Two folding blades of a drone's propeller hang between this part and a 3 mm top plate, each on an 8 mm pin 33 mm from the rotor's axis. Each blade root is 8 mm thick between two 1 mm washers, round to 17.05 mm behind its pin with straight flanks as wide, and must stop just past 90° when folded; a wave spring, 15 mm across and 3.2 mm high as fitted, lifts it by 0.2 mm against the top plate. Below, the part sits on the motor, centred by an 18 mm shaft head that stands up 2 mm, and four M3 screws in a 17 mm square pass through everything. At 4,800 rpm each blade pulls with 2.8 kN, outdoors in spray, and 600 are needed a year.

Seat, pin bores and screw holes must agree, or the propeller shakes, so the hub is milled from 6061 flat bar with seat and bores in one set-up.

It is 88 x 26 mm, with a centre block 16.7 mm high. That height is the 6.5 mm floor plus the lift, both washers and the root, so the top plate clamps on the block and leaves the blades free to turn. The block ends 15.5 mm from the axis. The round root passes it by 0.45 mm, and the straight flank strikes it at about 92°, so no separate stop is needed.

The spring sits in a pocket 3 mm deep, which leaves 3.5 mm of floor round the pin. As the blade lies nearer the top plate, the floor takes about 1.1 kN: 1,100 / (8 × 3.5) = 39 MPa. A recess of 18.05 mm, 2.5 mm deep, centres the hub on the shaft head without bottoming.

The model, in CadQuery:

```python
"""Hub."""

import cadquery as cq

CLEAR = {2.5: 2.9, 3: 3.4, 4: 4.5, 5: 5.5}  # ISO 273 medium clearance holes
PIN_D = 8
SHAFT_HEAD = (18, 2)
PIVOT_X = 33
HUB_W = 26
HUB_T = 6.5
HUB_END = 44
HUB_CORNER = 10
HUB_BORE = 10
HUB_RECESS = (SHAFT_HEAD[0] + 0.05, SHAFT_HEAD[1] + 0.5)  # centres it on the shaft
HUB_SCREWS = [(x, y) for x in (-8.5, 8.5) for y in (-8.5, 8.5)]
ROOT_RADIUS = 17
ROOT_T = 8
BLADE_WASHER, BLADE_SPRING, BLADE_LIFT = (PIN_D + 0.2, 24, 1), (11, 15, 3.2), 0.2  # a wave spring lifts the blade against the plate, for its friction
BLADE_SPRING_SEAT = (BLADE_SPRING[1] + 0.3, BLADE_SPRING[2] - BLADE_LIFT)
ROOT_PLAY = 0.5
HUB_BLOCK = PIVOT_X - ROOT_RADIUS - ROOT_PLAY
HUB_H = HUB_T + BLADE_LIFT + ROOT_T + 2 * BLADE_WASHER[2]
UP = (True, True, False)

HUB_PIVOTS = [(-PIVOT_X, 0), (PIVOT_X, 0)]

hub = (
    cq.Workplane("XY")
    .box(2 * HUB_END, HUB_W, HUB_T, centered=UP)
    .edges("|Z")
    .fillet(HUB_CORNER)
    .faces(">Z")
    .workplane(origin=(0, 0, 0))
    .pushPoints(HUB_PIVOTS)
    .cboreHole(PIN_D, *BLADE_SPRING_SEAT)
    .union(cq.Workplane("XY").box(2 * HUB_BLOCK, HUB_W, HUB_H, centered=UP))
    .faces(">Z")
    .workplane(origin=(0, 0, 0))
    .pushPoints(HUB_SCREWS)
    .hole(CLEAR[3])
    .faces("<Z")
    .workplane(origin=(0, 0, 0))
    .cboreHole(HUB_BORE, *HUB_RECESS)
)

result = hub
```
